- Spacer between a motorised slide and the shelf that carries a tray of finished parts.
- Datum: centre of the slide's table, which is 60 × 60 mm with four M5 threads, 13 mm deep, at (±12, ±22).
- The shelf's underside lies 71 mm above the table. It has M6 screws at (±20, 0) that reach 12.5 mm into the spacer.
- Shelf and full tray weigh 2.2 kg, centred 118 mm ahead of the datum along x.
- The slide moves along x at up to 500 mm/s.
- Quantity: 20 a year. Dry, clean surroundings.

This is a 71 mm length of 60 mm square aluminium bar. The bar matches the table, so its four sides need no machining. Only the sawn ends are faced, parallel to each other, and drilled on the mill. A welded or folded stand would save some weight, but at 20 a year it would cost more work than the bar.

The overhanging tray tries to tip the shelf over the block's front edge: 2.2 kg × 9.81 × 88 mm = 1.9 N m. The rear M6 screw is 50 mm from that edge and holds with 38 N, so two screws are ample. Their threads are 18 mm deep.

The four M5 screws go down into the table. Full-length ones would be very long, so 10 mm counterbores run from the top to a seat 42 mm above the table. Standard 50 mm screws then reach 8 mm into the table's threads.

CAD program (CadQuery, mm):

```python
"""Pallet."""

import cadquery as cq


def grid(dx, dy, x=0, y=0):
    return [(x + i * dx / 2, y + j * dy / 2) for i in (-1, 1) for j in (-1, 1)]


CLEAR = {2.5: 2.9, 3: 3.4, 4: 4.5, 5: 5.5, 6: 6.6, 8: 9}
SINK = {2.5: 5.2, 3: 6.5, 4: 8, 5: 10, 6: 11, 8: 15}  # counterbores
TABLE_HOLES = grid(24, 44)
PALLET = (60, 71, 42)
PALLET_SCREWS = [(-20, 0), (20, 0)]

pallet = (
    cq.Workplane("XY")
    .box(PALLET[0], PALLET[0], PALLET[1], centered=(True, True, False))
    .faces(">Z")
    .workplane(origin=(0, 0, PALLET[1]))
    .pushPoints(TABLE_HOLES)
    .cboreHole(CLEAR[5], SINK[5], PALLET[1] - PALLET[2])
    .faces(">Z")
    .workplane(origin=(0, 0, PALLET[1]))
    .pushPoints(PALLET_SCREWS)
    .hole(6, 18)
)

result = pallet
```
